A robot backs on to a dock and charges through two copper contacts. Each contact needs a carrier that insulates it from the steel floor plate. Two per robot, 600 a year.

Measured from the plate's upper face:
- The contact's middle is 33.5 mm high, facing rearward. The contact is a bar of 44 x 16 x 5 mm with corners of radius 5.
- Current leaves to the back through a brass sleeve, 10 mm across and 18 long, with an M5 screw inside.
- The plate has two M5 threads, 17 mm to either side of the contact's middle and 9 mm inboard of its back face.
- A safety scanner's beam sweeps past 50.5 mm above the plate, and nothing may reach into it.

It carries 58 V and 30 A, live while docked. The dock's springs press on the contact and may rub it sideways. Dust and splashes occur.

Acetal insulates, takes up hardly any water and mills cleanly, so the carrier is one solid block, 56 wide, 43.5 high and 20 thick. Its top stays 7 mm under the scanner's beam.

The contact lies in a pocket 2.2 mm deep with 0.25 mm of play all round. The pocket takes sideways rubbing and keeps the bar from turning on its single screw, while 2.8 mm of copper stands proud for the dock. Behind it, a 10.2 mm hole passes the sleeve. The acetal behind the pocket is held to 17.8 ± 0.1 mm, so the sleeve stands 0.2 mm proud and the screw clamps copper on brass. A pocket 2 mm deep would leave 18 mm, exactly the sleeve's length: on a block milled 0.1 mm too thick the screw would clamp plastic first, which creeps, and the 30 A joint could slacken and heat. The proud sleeve leaves the contact 0.2 mm of play endways, which the dock's springs take up by pushing it on to the pocket's floor.

The two fixing screws go down from the top. Their heads sink 15 mm, in 12 mm counterbores. These keep 2.8 mm of acetal from the copper and 5.9 from the sleeve, so the screws, which touch the floor plate, stay apart from live metal.

CAD program (CadQuery, mm):

```python
"""Charge block. Stands on the base plate; the origin lies behind the middle of its contact, in the block's back face, 33.5 mm above the plate. Y points up, Z rearward to the dock."""

import cadquery as cq

SIDES = (1, -1)
CLEAR = {3: 3.4, 4: 4.5, 5: 5.5, 6: 6.6, 8: 9}


def grid(half_x, half_y, x=0, y=0):
    return [(x + i * half_x, y + j * half_y) for i in (SIDES if half_x else (0,)) for j in (SIDES if half_y else (0,))]


BASE_Z, BASE_T = 22, 6
FLOOR = BASE_Z + BASE_T
SCAN_Z = FLOOR + 50.5
SCAN_H = 14
CHARGE_Z = SCAN_Z - SCAN_H / 2 - 10
DOCK_T = 20
DOCK_SIZE = (56, SCAN_Z - SCAN_H / 2 - FLOOR)
DOCK_SCREWS, DOCK_RECESS, DOCK_FOOT = grid(17, 0, 0, 9), (12, 15), FLOOR - CHARGE_Z
CONTACT, CONTACT_SINK, SLEEVE_D = (44, 16, 5), 2, 10
SLEEVE_PROUD = 0.2  # the pocket is this much deeper, so that the screw clamps copper on brass; the acetal behind it is held to 17.8 +/- 0.1


def rounded(size, radius, depth):
    return (
        cq.Workplane("XY")
        .box(size[0], size[1], depth, centered=(True, True, False))
        .edges("|Z")
        .fillet(radius)
    )


top = DOCK_FOOT + DOCK_SIZE[1]
sink = CONTACT_SINK + SLEEVE_PROUD
pocket = rounded((CONTACT[0] + 0.5, CONTACT[1] + 0.5), 4.5, sink).translate((0, 0, DOCK_T - sink))

block = (
    rounded(DOCK_SIZE, 2, DOCK_T)
    .translate((0, top - DOCK_SIZE[1] / 2, 0))
    .cut(pocket)
    .faces("<Z")
    .workplane(origin=(0, 0, 0))
    .hole(SLEEVE_D + 0.2)
    .copyWorkplane(cq.Workplane("ZX", origin=(0, top, 0)))
    .pushPoints([(z, x) for x, z in DOCK_SCREWS])
    .cboreHole(CLEAR[5], DOCK_RECESS[0], DOCK_RECESS[1])
)

result = block
```
